This is the propeller that turns anticlockwise, seen from above, on a small indoor drone. Each craft carries two, so we need 100,000 a year.

It goes directly on a plain 0.8 mm motor shaft that stands 5 mm above the motor's top face. Take that face as z = 0. A boss 2.4 mm across rises to z = 0.5 round the shaft. The duct round the propeller is 32 mm in diameter at its narrowest, and its lip is at z = 5. A cable plug has to pass over the hub at z = 5.65.

It should give 14 g of lift at 37,000 rpm for no more than 0.6 mN m. Users push it on with a thumb and pull it off again, and it will hit furniture while running.

Thin blades that strike furniture need a tough plastic, so I mould them in PA6. The four blades don't overlap in plan, so a two-half mould releases them.

The diameter is 31 mm, inside the 32 mm duct. Lifting 0.137 N through that disc draws air at √(0.137 / (2 x 1.2 x 0.000755)) = 8.7 m/s. A pitch of about 20 mm over the outer half of the blade would advance 12.3 m/s at 37,000 rpm, so the blades still bite. They are about 0.9 mm thick at the root and 0.65 mm at the tip, with 0.35 mm edges that the mould can fill.

The bore has three flats on a 0.77 mm circle. They grip the 0.8 mm shaft over about 3.8 mm, above a short lead-in, yet a thumb can press them on. The shaft stops on a shoulder under a 0.55 mm hole in the crown, which sets the hub's underside at z = 0.8 and its top at 5.6. The hub is cored from below to keep its walls thin.

The part in CadQuery (millimetres):

```python
"""Propeller CCW. Here z = 0 is the hub's underside, which sits 0.8 mm above the motor's top face."""

import math

import cadquery as cq

PROP_D, BLADES = 31, 4
HUB_D, HUB_SKIRT, HUB_H, HUB_CROWN, HUB_WALL = 6.5, 3, 4.8, 1.6, 0.9
HUB_BOSS_D, HUB_CORE_H, HUB_BORE, HUB_BORE_L, HUB_LEAD_IN = 2.5, 2.9, 1.0, 4.2, 0.4
HUB_VENT = 0.55  # the small hole in the crown; the shaft stops on the shoulder under it
HUB_GRIP = 0.77  # the circle inside the bore's three flats: a thumb presses them onto the 0.8 shaft
BLADE_EDGE, BLADE_CAMBER = 0.35, 0.05  # the blades are thick enough for the mould to fill
BLADE_ROWS = [  # radius; trailing edge y, z; leading edge y, z; thickness
    (1.8, -1.6, 0.6, 1.6, 2.3, 0.9),
    (4.0, -2.6, 0.4, 2.1, 2.5, 0.85),
    (7.0, -3.7, 0.3, 2.3, 2.7, 0.8),
    (10.0, -3.2, 0.5, 2.2, 2.2, 0.75),
    (13.0, -2.5, 0.7, 2.0, 1.8, 0.7),
    (16.0, -1.8, 0.8, 1.8, 1.5, 0.65),
]


def blade_line(row, share, past=0.0):
    """Three points across a blade: share 0 is its camber line, 0.5 its back and -0.5 its face; past runs on beyond the edges."""
    _, y0, z0, y1, z1, thick = row
    bow = BLADE_CAMBER * (y1 - y0)

    def point(t):
        hump = 4 * t * (1 - t)
        return y0 + t * (y1 - y0), z0 + t * (z1 - z0) + bow * hump + share * (BLADE_EDGE + (thick - BLADE_EDGE) * hump)

    return [point(t) for t in (-past, 0.5, 1 + past)]


def make_propeller_ccw():
    sections = []
    for row in BLADE_ROWS:
        back = blade_line(row, 0.5)
        face = blade_line(row, -0.5)
        section = (
            cq.Workplane("YZ", origin=(row[0], 0, 0))
            .moveTo(*back[0])
            .spline(back[1:], includeCurrent=True)
            .lineTo(*face[2])
            .spline([face[1], face[0]], includeCurrent=True)
            .close()
        )
        sections.append(section.val())
    disc = cq.Workplane("XY").circle(PROP_D / 2).extrude(HUB_H, both=True)
    blade = cq.Workplane(obj=cq.Solid.makeLoft(sections)).intersect(disc)

    propeller = (
        cq.Workplane("XZ")
        .moveTo(0, HUB_H)
        .lineTo(0, 0)
        .lineTo(HUB_D / 2, 0)
        .lineTo(HUB_D / 2, HUB_SKIRT)
        .radiusArc((HUB_CROWN / 2, HUB_H), -HUB_D / 2)
        .close()
        .revolve(360, (0, 0, 0), (0, 1, 0))
    )
    for i in range(BLADES):
        propeller = propeller.union(blade.rotate((0, 0, 0), (0, 0, 1), i * 360 / BLADES))

    # the hub is cored from below, round the boss that grips the shaft
    core = (
        cq.Workplane("XZ")
        .polyline([
            (HUB_BOSS_D / 2, 0),
            (HUB_D / 2 - HUB_WALL, 0),
            (HUB_D / 2 - HUB_WALL - 0.05, HUB_CORE_H - 0.4),
            (HUB_BOSS_D / 2 + 0.05, HUB_CORE_H),
        ])
        .close()
        .revolve(360, (0, 0, 0), (0, 1, 0))
    )
    half_side = HUB_GRIP / 2 * math.sqrt(3)
    flats = (
        cq.Workplane("XY")
        .polyline([(HUB_GRIP, 0), (-HUB_GRIP / 2, half_side), (-HUB_GRIP / 2, -half_side)])
        .close()
        .extrude(HUB_BORE_L)
    )
    bore = cq.Workplane("XY").circle(HUB_BORE / 2).extrude(HUB_BORE_L).intersect(flats)
    lead_in = cq.Workplane(obj=cq.Solid.makeCone(HUB_BORE / 2 + 0.05, HUB_GRIP / 2 - 0.05, HUB_LEAD_IN))
    vent = cq.Workplane("XY").circle(HUB_VENT / 2).extrude(2 * HUB_H, both=True)
    return propeller.cut(core).cut(bore).cut(lead_in).cut(vent)


result = make_propeller_ccw()
```
